- Ends a robot elbow's travel: a steel nose runs in an arc groove and must meet something that gives way before the joint does.
- Datum: the elbow axis and the groove's floor.
- Groove: centre line radius 60.5 mm, 13 mm wide, 13 mm deep, with half-round ends, in iron.
- Nose: 11 mm wide, its tip 1 mm above the floor. It must stop with its flat front 11° short of the centre of the groove's round end.
- The drive's peak, 750 N m, must leave no mark.
- A run-away of 60 J, with the drive still pushing, must end within 3.5° and below 2,400 N m. Replacement afterwards is accepted.
- One at each end of the groove, glued in: 800 a year.

The block must stay elastic at 750 N m and crush well before 2,400 N m. That calls for a soft, ductile metal in a small strut. Rubber of this size would give way at the drive's peak.

The strut is 9 mm wide and 12 mm thick, of which the nose meets 11 mm. The peak puts 750 / 0.0605 = 12.4 kN on 99 mm², or 125 MPa. 5052-H32 yields at about 190 MPa. At 2,400 N m it would be 400 MPa, far beyond yield, so the block shortens first. I estimate about 3.5 mm of crush for the run-away, still to be tested.

It is straight, so it is squeezed rather than bent, and narrower than the groove, so it has room to swell. Its far end is rounded to 6.35 mm and beds in the groove's 6.5 mm end. At 12 mm thick it stays below the groove's mouth. It is laser-cut from plate and tumbled.

CAD program (build123d, mm):

```python
"""Elbow buffer."""

import math
from typing import NamedTuple
from build123d import *

def polar(radius, degrees):
    return radius * math.cos(math.radians(degrees)), radius * math.sin(math.radians(degrees))


def outline(points, radius, z=0):
    """An anticlockwise outline with rounded corners (one radius, or one for each), as a face at height z."""
    face = Face(Wire.make_polygon([(x, y, z) for x, y in points]))
    if isinstance(radius, tuple):
        for point, r in zip(points, radius):
            face = face.fillet_2d(r, [face.vertices().sort_by_distance((*point, z))[0]]) if r else face
        return face
    return face.fillet_2d(radius, face.vertices()) if radius else face


def machine(features):
    """Cuts each named feature out of the part that is being built."""
    for feature in features.values():
        add(feature.solids(), mode=Mode.SUBTRACT)


STOP_3_R = 60.5
STOP_3_GROOVE = (13, 13)
BUFFER_3_SPAN = 24
DOG_3_NOSE = (11, 13)


class Sheet(NamedTuple):
    """A piece cut from sheet: a rounded outline or a diameter, what is cut out of it, and the holes that are drilled afterwards."""
    shape: list | float
    radius: float
    thickness: float
    holes: tuple = ()  # (points, diameter)
    slots: tuple = ()  # (points, length along x, width, corner radius)
    drilled: dict = {}
    window: tuple = ()  # outline, radius


BUFFER_3_W, BUFFER_3_R, BUFFER_3_ARC = 9, STOP_3_GROOVE[0] / 2 - 0.05, 44  # a straight strut from the dog's nose to the groove's end: its width, and the radius and half angle on which its round end is laid out (the fillet itself is 0.1 smaller)
BUFFER_3_END = [tuple(Vector(polar(STOP_3_R, BUFFER_3_SPAN)) + Vector(polar(r, 90 + (DOG_3_NOSE[1] + BUFFER_3_SPAN) / 2 + angle)))[:2]
                for r, angle in ((BUFFER_3_R, -BUFFER_3_ARC), (BUFFER_3_R / math.cos(math.radians(BUFFER_3_ARC)), 0), (BUFFER_3_R, BUFFER_3_ARC))]
ELBOW_BUFFER = Sheet([*(polar(STOP_3_R + side * BUFFER_3_W / 2, DOG_3_NOSE[1]) for side in (-1, 1)), *BUFFER_3_END], (0, 0, 0, BUFFER_3_R - 0.1, 0), 12)
sheet = ELBOW_BUFFER

with BuildPart() as piece:
    with BuildSketch():
        if isinstance(sheet.shape, list):
            add(outline(sheet.shape, sheet.radius))
        else:
            Circle(sheet.shape / 2)
        for points, d in sheet.holes:
            with Locations(points):
                Circle(d / 2, mode=Mode.SUBTRACT)
        for points, length, width, radius in sheet.slots:
            with Locations(points):
                if radius < width / 2:
                    RectangleRounded(length, width, radius, mode=Mode.SUBTRACT)
                else:
                    SlotOverall(length, width, mode=Mode.SUBTRACT)
        if sheet.window:
            add(outline(*sheet.window), mode=Mode.SUBTRACT)
    extrude(amount=sheet.thickness)
    machine(sheet.drilled)

result = piece.part
```
